This is the front armour of a toy robot's pelvis. It closes the pelvis, hides the hip block and holds down the trunk's front. Datum: robot's middle (x), floor (y), seam with the back half, forward (z).
- Back half: 2.6 x 8 mm screws come from behind at x ±21.5, y 191.5, and enter 5 mm.
- Trunk's floor: y 196.9 to 198.6, with a slot 30.1 mm wide. When a child leans on the handle, the floor lifts with up to 40 N.
- Hip block: roof at y 176.9, front at z 28, underside at y 148. A keel hangs down to y 139, with its front at z 12.3.
- Two lugs rise from the roof at x ±21.5, 10 mm wide, z 0 to 2.6.
- Motor leads rise through a 10 mm hole round x 0, z 4.

60,000 a year, in moulds that open straight.

The piece has to hold the trunk down, clear the hip block and look like armour. It is one ABS moulding, 1.7 mm thick, drawn forward from the seam.

- A neck 30 mm wide passes the trunk's slot and ends in a flange 36 mm wide and 2.5 mm thick, 0.5 mm above the floor. With 20 N at the edge of each 3 mm overhang, 14 mm long, the flange's root sees 4 MPa. The neck's 1.7 mm side wall below it sees the most: 20 x 3.85 / (14 x 1.7² / 6) = 11.4 MPa in bending and 0.8 MPa in tension, so 12 MPa, where ABS yields at about 40.
- The belt's floor lies on the hip block's roof. Its underside is drafted, so it bears on the roof's front edge. Notches let lugs and leads through.
- The apron runs down to y 138.5. Its inside is cut back to z 28.5, which leaves 0.5 mm to the block. Below the block it closes in again, 0.3 mm in front of the keel.
- Bosses of 5.5 mm take the two screws, with spigots that centre the halves.

The model, in CadQuery:

```python
"""Pelvis front."""

import math
import cadquery as cq


def slope(degrees):
    return math.tan(math.radians(degrees))


def polar(radius, degrees, x=0.0, y=0.0):
    return x + radius * math.cos(math.radians(degrees)), y + radius * math.sin(math.radians(degrees))


WALL = 1.7
DRAFT = 1.2
SHUT_OFF = 3.2  # lean of the flat faces along which a core shuts on the cavity
ROOT = 0.5  # radius at the roots of ribs and bosses; walls meet inside in a radius of half the wall
PLAY = 0.1  # between mouldings that locate each other
SCREW_PILOT = 2.08
BOSS_D, SPIGOT_D, SPIGOT_HIGH = 5.5, 5, 1.2
HIP_HEIGHT = 159.5
HIP_BLOCK = ((0, -24), (13, -24), (14.9, -24.2), (28.4, -0.8), (31, 7, 3), (23.5, 22, 3), (14, 25), (0, 25))
HIP_UPPER_HIGH, HIP_LOWER_DEEP = 17.4, 11.5
HIP_KEEL = ((-8.3, 11.6, 20.5, 4), (2, 12, 19.3, 3.6), (12, 11.5, 16.5, 3.2), (21, 10, 13.5, 3))
RAIL_X = (10.8, 12.5)  # guides that the pelvis's floor slides along
HIP_LUG, HIP_LUG_SIZE = (21.5, 183), (10, 2.6, 4.2)  # two upright lugs are screwed to the pelvis's back; their width, thickness and height over the screw
PELVIS_SEAM = 4
PELVIS_MOUTH = (17.6, HIP_HEIGHT - HIP_LOWER_DEEP - 0.3, PELVIS_SEAM - HIP_BLOCK[0][1] + 0.5)
BELT = ((177, 30, (19, 28), (29.5, 16), 31.5), (185, 32, (21, 29), (33, 17), 35.5), (191, 32, (21, 29), (33, 17), 35.5), (196.8, 29, (19, 26), (28, 14), 30))
APRON = ((138.5, 33.6, (7.5, 32.7), (11, 24), 12.5), (141.5, 36.2, (8.5, 35.2), (12, 26), 13.2), (161, 42.4, (9.5, 41.2), (13.6, 31), 14.8), (181, 47.3, (10.3, 45.8), (17.5, 34), 19.5),
         (188, 45.3, (14, 43.3), (20.5, 33), 23), (196.5, 39.6, (17, 38), (22, 30), 24))
APRON_VENT = ((0, 183), (6.8, 183), (12.8, 195.3), (0, 195.3))
APRON_STRIP, APRON_PLATE = ((5.5, 143.5), (6.8, 161), (7.5, 179.5)), ((9.8, 142), (11.4, 161), (13.6, 178), (14.8, 182.6))
APRON_SLOTS = ((3.5, 184.7), (5.8, 187.2), (7, 190), (8.2, 192.8))
BELT_PAD = ((23.3, 194.2), (23.6, 187, 3), (28, 179), (30.8, 179), (32.6, 186), (32, 191.5), (28.5, 194.2))
PELVIS_SCREWS = ((21.5, 191.5, 85), (-21.5, 191.5, 95))
WAIST_NECK, WAIST_FLANGE, WAIST_NECK_DEPTH = 15, (18, 199.1, 201.6), 14


def inset(outline, w):
    """A polygon moved inward by w (one size, or one for each side), corners mitred."""
    sizes = w if isinstance(w, list) else [w] * len(outline)
    turn = math.copysign(1, sum(a[0] * b[1] - b[0] * a[1] for a, b in zip(outline, [*outline[1:], outline[0]])))
    moved = []
    for k, p in enumerate(outline):
        here = cq.Vector(p[0], p[1])
        a = (here - cq.Vector(*outline[k - 1][:2])).normalized()
        b = (cq.Vector(*outline[(k + 1) % len(outline)][:2]) - here).normalized()
        bend = a.cross(b).z
        if abs(bend) > 0.3:
            shift = (b * sizes[k - 1] - a * sizes[k]) * (turn / bend)
        else:
            shift = cq.Vector(-a.y - b.y, a.x + b.x) * (turn * (sizes[k - 1] + sizes[k]) / 2 / (1 + a.dot(b)))
        moved.append((p[0] + shift.x, p[1] + shift.y, *(max(c - turn * sizes[k] * bend / (1 + a.dot(b)), 0.3) for c in p[2:])))
    return moved


def rim(outline, place):
    """A closed wire through an outline's corners, each put in space by place(x, y). A third number rounds its corner by that much along each side."""
    corners, marks = [cq.Vector(*place(*p[:2])) for p in outline], []
    for k, (p, c) in enumerate(zip(outline, corners)):
        sides = [q - c for q in (corners[k - 1], corners[(k + 1) % len(corners)])]
        if len(p) > 2:
            reach = min(p[2], *(0.49 * s.Length for s in sides))
            marks.append([c + s.normalized() * reach for s in sides])
        else:
            marks.append([c, c])
    edges = []
    for k, (a, b) in enumerate(marks):
        if len(outline[k]) > 2:
            edges.append(cq.Edge.makeTangentArc(a, corners[k] - a, b))
        edges.append(cq.Edge.makeLine(b, marks[(k + 1) % len(marks)][0]))
    return cq.Wire.assembleEdges(edges)


def slab(outline, z0, z1, draft=DRAFT):
    """The outline raised from z0 to z1. It narrows upward by draft (a pocket, with draft below 0, widens)."""
    wires = [rim(inset(outline, (z - z0) * slope(draft)), lambda x, y: (x, y, z)) for z in (z0, z1)]
    return cq.Workplane(obj=cq.Solid.makeLoft(wires, True))


def pocket(outline, floor):
    """What the cavity's steel takes out down to floor."""
    return slab(outline, floor, 60, -DRAFT / 2)


def window(outline, z0, z1):
    """An opening that the core forms in a side wall. It has the outline at z1, and widens toward the parting."""
    return slab(inset(outline, -(z1 - z0) * slope(SHUT_OFF)), z0, z1, SHUT_OFF)


def shut_off(core, reach):
    """A core that passes through the upper wall, cut off in a leaning face that meets the parting plane at y = reach."""
    face = cq.Plane((0, reach, 0), xDir=(1, 0, 0), normal=(0, 1, slope(SHUT_OFF)))
    return core.cut(cq.Workplane(face).rect(100, 100).extrude(50))


def both(half):
    """An outline that is symmetric about x = 0, from its right half."""
    return [*half, *((-p[0], *p[1:]) for p in reversed(half) if p[0])]


def oblong(x0, y0, x1, y1):
    return [(x0, y0), (x1, y0), (x1, y1), (x0, y1)]


def stroke(x, y, heading, length, width):
    """The outline of a line of that width from a point along a heading."""
    end = polar(length, heading, x, y)
    return [polar(width / 2, heading - 90, x, y), polar(width / 2, heading - 90, *end),
            polar(width / 2, heading + 90, *end), polar(width / 2, heading + 90, x, y)]


def turned(profile, x, y):
    """A solid of revolution from (radius, height) points; it is closed along its axis."""
    plane = cq.Plane((x, y, 0), xDir=(*polar(1, 200), 0), normal=(*polar(1, 110), 0))
    points = [(0, profile[0][1]), *profile, (0, profile[-1][1])]
    return cq.Workplane(plane).polyline(points).close().revolve(360, (0, 0, 0), (0, 1, 0))


def post(x, y, d, z0, z1, draft=DRAFT / 2):
    """A round post or core pin, d across at z0, that narrows toward z1 (widens, with draft below 0)."""
    return turned([(d / 2, z0), (d / 2 - abs(z1 - z0) * slope(draft), z1)], x, y)


def plated(rows, w=0.0, corner=2.5):
    """Armour along Y with a crowned face, bevelled flanks and soft corners, through rows (y, height, (x, z), (x, z), half width at the parting)."""
    outlines = [[(r[4], 0), (*r[3], corner), (*r[2], corner), (0, r[1], 30), (-r[2][0], r[2][1], corner), (-r[3][0], r[3][1], corner), (-r[4], 0)] for r in rows]
    ys, wires = [r[0] for r in rows], []
    for k, (y, outline) in enumerate(zip(ys, outlines)):
        i, j, sizes = max(k - 1, 0), min(k + 1, len(rows) - 1), []
        end = (k == 0) - (k == len(rows) - 1)
        for e in range(6):
            side = (cq.Vector(*outline[e + 1][:2]) - cq.Vector(*outline[e][:2])).normalized()
            rise = sum((cq.Vector(*outlines[j][c][:2]) - cq.Vector(*outlines[i][c][:2])).cross(side).z for c in (e, e + 1)) / 2 / (ys[j] - ys[i])
            sizes.append(w * max(math.hypot(1, rise) - end * rise, 0.3))
        wires.append(rim(inset(outline, [*sizes, 0]), lambda x, z: (x, y + end * (w + z * slope(DRAFT)), z)))
    return cq.Workplane(obj=cq.Solid.makeLoft(wires, True))


def coved(solid, ends):
    """A room whose selected end faces meet its sides in a radius of half the wall. Its rim on the parting plane stays sharp."""
    return solid.faces(ends).edges().filter(lambda edge: edge.positionAt(0.5).z > PLAY).fillet(WALL / 2)


def rooted(solid, feature, added=False):
    """A room less a rib, or a skin with a feature added, with the roots rounded."""
    joined = solid.union(feature) if added else solid.cut(feature)
    old = cq.Compound.makeCompound(solid.edges().vals() + feature.edges().vals())

    def is_root(edge):
        if edge.positionAt(0.5).z <= PLAY:
            return False
        return any(cq.Vertex.makeVertex(*edge.positionAt(t).toTuple()).distance(old) > 1e-3 for t in (0.3, 0.6))

    return joined.edges().filter(is_root).fillet(ROOT)


def panel(solid, outline, base=-1.0):
    """The part of a body that stands over an outline: a raised plate, if the body is a little fuller than the skin."""
    return solid.intersect(slab(outline, base, 60, DRAFT / 2))


def sunk(solid, outline, floor=-1.0):
    """What lies over an outline outside a body: a groove or recess, if the body is a little slimmer than the skin."""
    return pocket(outline, floor).cut(solid)


floor, top = BELT[0][0], BELT[-1][0]
flange, y0, y1 = WAIST_FLANGE
lug_end = HIP_LUG[0] + HIP_LUG_SIZE[0] / 2 + 3 * PLAY
# The floor's underside is drafted down from the seam, so that it comes to bear on the far edges of the hip block's roof
under = HIP_HEIGHT + HIP_UPPER_HIGH + (abs(HIP_BLOCK[0][1] - PELVIS_SEAM) - 2.5) * slope(DRAFT / 2)
neck = slab(both([(WAIST_NECK, top - 2), (WAIST_NECK, y0), (flange, y0), (flange, y1)]), 0, WAIST_NECK_DEPTH, DRAFT / 2)
half, foot, high = PELVIS_MOUTH
mouth = window(oblong(-half, foot, half, floor + 1), 0, high)

# The belt, with the apron
skin = rooted(plated(BELT).union(plated(APRON)), shut_off(neck, y1), added=True)
skin = (
    skin.union(mouth.intersect(plated(BELT, 0.5).translate((0, -1.5, 0))))
    .union(panel(plated(BELT, -1), BELT_PAD).mirror("YZ", union=True))
    .union(panel(plated(APRON, -0.9), both(APRON_VENT), 30))
    .union(panel(plated(APRON, -0.45), both(APRON_PLATE), 25))
    .union(panel(plated(APRON, -0.9), both(APRON_STRIP), 30))
)
for slot, y in APRON_SLOTS:
    skin = skin.cut(sunk(plated(APRON, 0.3), oblong(-slot, y - 0.8, slot, y + 0.8), 30))

# As a room, the belt's floor runs on through the apron
apron = rooted(coved(plated(APRON, WALL), ">Y or <Y"), pocket(oblong(-28, floor - 0.2, 28, floor + WALL), -1))
throat = coved(slab(oblong(WALL - WAIST_NECK, top - 5, WAIST_NECK - WALL, y1 + 2), 0, WAIST_NECK_DEPTH - WALL), ">Z")
room = (
    coved(plated(BELT, WALL), ">Y or <Y")
    .union(apron)
    .union(shut_off(throat, y1))
    .union(mouth.intersect(slab(oblong(-40, 120, 40, under), 0, high + 1, DRAFT / 2)))
    # The apron hooks under the hip block, in front of its keel
    .union(window(oblong(-16, 130, 16, HIP_HEIGHT), 0, PELVIS_SEAM - HIP_KEEL[0][0] + 0.3))
    .union(slab(oblong(-RAIL_X[1], floor - 2, RAIL_X[1], floor + 4), 0, 12))
    .union(slab(oblong(-lug_end, floor - 2, lug_end, floor + 4), 0, HIP_LUG_SIZE[1] + 2 * PLAY))
)

# Screw bosses with pilot holes, each tied to the wall close by
for x, y, heading in PELVIS_SCREWS:
    room = (
        room.cut(post(x, y, BOSS_D + 0.1, -1, 60, -DRAFT / 2))
        .cut(pocket(stroke(x, y, heading, 7.5, BOSS_D - 0.7), -1))
        .union(post(x, y, SCREW_PILOT, 0, 18))
    )

piece = skin.cut(room)

# Spigots
for x, y, _ in PELVIS_SCREWS:
    spigot = turned([(SPIGOT_D / 2, 0), (SPIGOT_D / 2, 0.3 - SPIGOT_HIGH), (SPIGOT_D / 2 - 0.3, -SPIGOT_HIGH)], x, y)
    piece = piece.union(spigot.cut(post(x, y, SCREW_PILOT, -2, 1, 0)))

result = piece
```
